- Joins an upright 20 x 20 mm slotted post to a horizontal aluminium deck. Four hold post feet square to a deck below; four carry a shelf half-way up.
- Post side: a 6 mm slot runs down the middle of the face and takes M5 slot nuts at any height.
- Deck side: a 5.5 mm hole for an M5 bolt and lock nut, 16 mm out from the post's face, in line with the slot.
- Worst load, on the shelf: 160 N down at that bolt, or 110 N up.
- Room: 28 mm out from the post's face, where a sensor bracket begins. Nothing may stand out beyond the post's width.
- Both screws must be reachable with ordinary keys.
- 400 a year, dry indoor use.

This is a length of 25 x 25 x 3 mm angle bar with two holes. At 400 a year, sawing standard 6063 bar and drilling in a jig beats cutting and bending sheet, and the inside corner stays square and stiff.

The piece is 18 mm long, so it lies within the 20 mm post face with 1 mm to spare on each side. The 25 mm leg ends 3 mm short of the sensor bracket. Both holes are 5.5 mm and 16 mm from the heel, so it can be fitted either way round. An M5 lock nut there keeps about 8 mm from the other leg, enough for a socket.

The deck leg bends most where it meets the upright, 13 mm from the bolt: 160 x 13 / (18 x 3² / 6) = 77 MPa. The upright is worse off. It carries the moment on to the slot screw, whose hole leaves 12.5 mm of its width, and its middle is 14.5 mm from the bolt: 160 x 14.5 / (12.5 x 3² / 6) = 124 MPa. That is about 73% of the yield of 6063-T6, at least 170 MPa, so the bracket holds.

The model, in OpenSCAD:

```openscad
// Angle bracket.

$fn = 96;

CLEAR_5 = 5.5;
ANGLE_LEG = 25;
ANGLE_T = 3;
ANGLE_W = 18;
ANGLE_HOLE = 16;
eps = 0.01;

module angle_section(w, h, t) {
    polygon([[0, 0], [w, 0], [w, t], [t, t], [t, h], [0, h]]);
}

module hole() {
    translate([0, 0, -eps])
        cylinder(h = ANGLE_T + 2 * eps, d = CLEAR_5);
}

module angle() {
    difference() {
        rotate([90, 0, 90])
            linear_extrude(ANGLE_W, center = true)
                angle_section(ANGLE_LEG, ANGLE_LEG, ANGLE_T);
        translate([0, ANGLE_HOLE, 0])
            hole();
        translate([0, 0, ANGLE_HOLE])
            rotate([-90, 0, 0])
                hole();
    }
}

angle();
```
